- Housing of a small spring-loaded steam valve, two on each steriliser lid, 3,000 a year. It relieves pressure from 2.56 bar and is also opened by hand as a vent.
- Below: an upright boss tapped G1/4, 14 mm deep, with a fibre sealing washer on top, 24 mm outside, 14.2 mm inside and 3 mm thick. Tightened to 15 N m.
- Inside: a 12 mm disc with a soft sealing bead, 8.4 mm in mean diameter, is pressed down by a 10 mm spring through a shim ring, 13 mm outside and 0.5 mm thick. It lifts up to 3 mm, 1.4 mm by hand. Its upper face is 3.9 mm above the seat when shut.
- Above: a cap with an M16 × 1 thread reaches 7 mm in. Its lower end must stand 17 mm above the seat, to set the spring.
- Steam has to leave sideways, without being throttled after the inlet.
- Steam inside, disinfectant outside.

Seat, bore and both threads share one axis, so the body is turned from 22 mm hexagon bar. C360 brass cuts fast and stands steam; plating protects the outside. Four millimetres of hexagon stay for the spanner, and the body above is turned to 21 mm.

- A 6 mm inlet (28 mm²) opens in a flat seat, well inside the 8.4 mm bead.
- The chamber is 15 mm wide, which leaves 64 mm² round the disc and 44 mm² round the wider shim. Two 4 mm drillings right through give four outlets, 50 mm² together. So the inlet stays the narrowest passage.
- The outlets are centred 10 mm above the seat, over the lifted disc and under the cap's thread.
- The rim is 24 mm above the seat: 17 for the spring and 7 for the cap.
- The G1/4 tail is 13 mm long and reaches 10 mm into the boss. Its 2.5 mm relief lies within the washer, so the hexagon seats fully. Even if all 15 N m twisted that 11.2 mm neck, it would see 60 MPa.

The part in OpenSCAD (millimetres):

```openscad
// Valve body. z = 0 is the hexagon's underside, on the washer; the seat is at z = 6.

$fn = 96;
eps = 0.01;

G14 = 13.16;
VALVE_AF = 22;
VALVE_D = 21;
VALVE_H = 30;
VALVE_STEM = 13;
VALVE_BORE = 6;
VALVE_ROOM = 15;
VALVE_SEAT = 6;
VALVE_PORT_Z = 16;
VALVE_PORT = 4;
CAP_THREAD = 16;
CAP_IN = 7;

VALVE_TAIL = [
    [G14 / 2 - 1, -VALVE_STEM],
    [G14 / 2, 1 - VALVE_STEM],
    [G14 / 2, -2.5],
    [G14 / 2 - 1, -2.5],
    [G14 / 2 - 1, 0]
];
VALVE_HEX = 4;
VALVE_TAPPED = CAP_IN + 2;

// A body of revolution about z from its (r, z) outline.
module turned(profile) {
    rotate_extrude() polygon(profile);
}

module rod(d, low, high) {
    translate([0, 0, low]) cylinder(d = d, h = high - low);
}

module hexagon(af, low, high) {
    translate([0, 0, low])
        cylinder(r = af / 2 / cos(30), h = high - low, $fn = 6);
}

difference() {
    union() {
        turned(concat([[0, -VALVE_STEM]], VALVE_TAIL, [[0, 0]]));
        hexagon(VALVE_AF, 0, VALVE_HEX);
        rod(VALVE_D, VALVE_HEX, VALVE_H);
    }
    rod(VALVE_BORE, -VALVE_STEM - eps, VALVE_H + eps);
    rod(VALVE_ROOM, VALVE_SEAT, VALVE_H + eps);
    rod(CAP_THREAD, VALVE_H - VALVE_TAPPED, VALVE_H + eps);
    for (a = [0, 90])
        translate([0, 0, VALVE_PORT_Z])
            rotate([0, 90, a])
                cylinder(d = VALVE_PORT, h = 2 * VALVE_D, center = true);
}
```
